The robot's hand unit hangs on the cabinet's front panel and is used there as well as in the hand. Design what it hangs on; 25 a year, one per cabinet.

Datum is the panel's face, below the axis of the unit's hanging pin. The pin is 12 mm across, 124 mm long and level, 30 mm out. The block behind it is 104 mm wide. The unit's back lies 61 mm out. It has two upright slots 7 mm wide, 54.5 mm either side of the middle, open at the bottom. They are closed at the top 173 mm below the pin, and end 73 mm out from the panel.

The panel is 4 mm thick with M4 threads on a 70 x 150 mm rectangle centred 77.5 mm below the pin. The unit weighs 1.25 kg, and people press its screen while it hangs. It must lift off with one hand and not jump off when the cabinet rolls.

Two side cheeks joined by a back carry the pin at both ends and leave the middle free for the block. One sheet gives all three: 3 mm 5052, laser cut, both cheeks folded up, powder coated. It is light work for the metal, and bending needs no special tool.

The channel is 112 mm wide outside and 106 mm inside, so the 104 mm block has 1 mm each side. The cheeks stand 54.5 mm off centre, in line with the unit's slots.

Each cheek has a hook open at the top, 13 mm wide for the 12 mm pin. Its front horn rises 28 mm above the pin's underside, so a jolt does not lift the unit out but a hand does.

At the bottom a spur 12 mm high reaches 73 mm out into the slot. Its top shares the weight, and its tip takes the push of a finger on the screen. While the unit is in the hand, both spurs stand bare at knee height, where square corners on their tips could cut a leg. So both corners of each tip are rounded to 3 mm, like the horn's; that leaves 6 mm of flat tip for the push. Four 4.5 mm holes meet the panel's threads.

CAD program (CadQuery, mm):

```python
"""Pendant holder, for the hand unit. The origin lies on the panel's face, 77.5 below the pin's axis, with X level, Y up and Z out.
The heights in PENDANT_PIN and HOLDER_Z are above the ground."""

import cadquery as cq

PENDANT = (214, 266, 28)
PENDANT_OUT = 89
PENDANT_PIN = (30, 745)
HOLDER_W = 112
HOLDER_T = 3
HOLDER_Z = (560, 775)
HOLDER_SCREWS = (70, 150)
CLEARANCE = {2: 2.4, 3: 3.4, 4: 4.5, 5: 5.5, 6: 6.6, 8: 9}


def outline(points):
    """A polygon. A third number at a corner is a radius."""
    corners = [p[:2] for p in points]
    sketch = cq.Sketch().polygon(corners + corners[:1])
    for u, v, radius in (p for p in points if len(p) > 2):
        sketch = sketch.vertices(cq.selectors.NearestToPointSelector((u, v, 0))).fillet(radius).reset()
    return sketch


def channel(width, length, lip, thickness):
    """A sheet with both edges folded up, at an inside radius of one thickness."""
    centered = (True, True, False)
    inside = (
        cq.Workplane("XY", origin=(0, 0, thickness))
        .box(width - 2 * thickness, length, lip, centered=centered)
        .edges("|Y and <Z").fillet(thickness)
    )
    return (
        cq.Workplane("XY")
        .box(width, length, lip, centered=centered)
        .edges("|Y and <Z").fillet(2 * thickness)
        .cut(inside)
    )


HOLDER_H = HOLDER_Z[1] - HOLDER_Z[0]
PIN_R, HOLDER_SPUR, SPUR_H = 6, PENDANT_OUT - PENDANT[2] + 12, 12


def holder_cheek():
    """Out from the panel along X and up along Y: a hook for the pendant's pin, and a spur that its back stands on."""
    top, (pin_x, pin_z) = HOLDER_H / 2, PENDANT_PIN
    pin_y = pin_z - sum(HOLDER_Z) / 2
    return (
        outline([(0, -top), (HOLDER_SPUR, -top, 3), (HOLDER_SPUR, -top + SPUR_H, 3), (18, -top + SPUR_H, 5), (18, pin_y - 45, 5),
                 (pin_x + 18, pin_y - 12, 5), (pin_x + 18, top - 8, 3), (pin_x, top - 8), (pin_x - 8, top), (0, top)])
        .push([(pin_x, pin_y + 20 + 0.5)])
        .slot(40, 2 * PIN_R + 1, angle=90, mode="s")
        .reset()
    )


def make_pendant_holder():
    cheeks = cq.Workplane("ZY").placeSketch(holder_cheek()).extrude(HOLDER_W, both=True)
    return (
        channel(HOLDER_W, HOLDER_H, HOLDER_SPUR, HOLDER_T)
        .intersect(cheeks)
        .faces("<Z").workplane(origin=(0, 0, 0))
        .rarray(*HOLDER_SCREWS, 2, 2)
        .hole(CLEARANCE[4])
    )


result = make_pendant_holder()
```
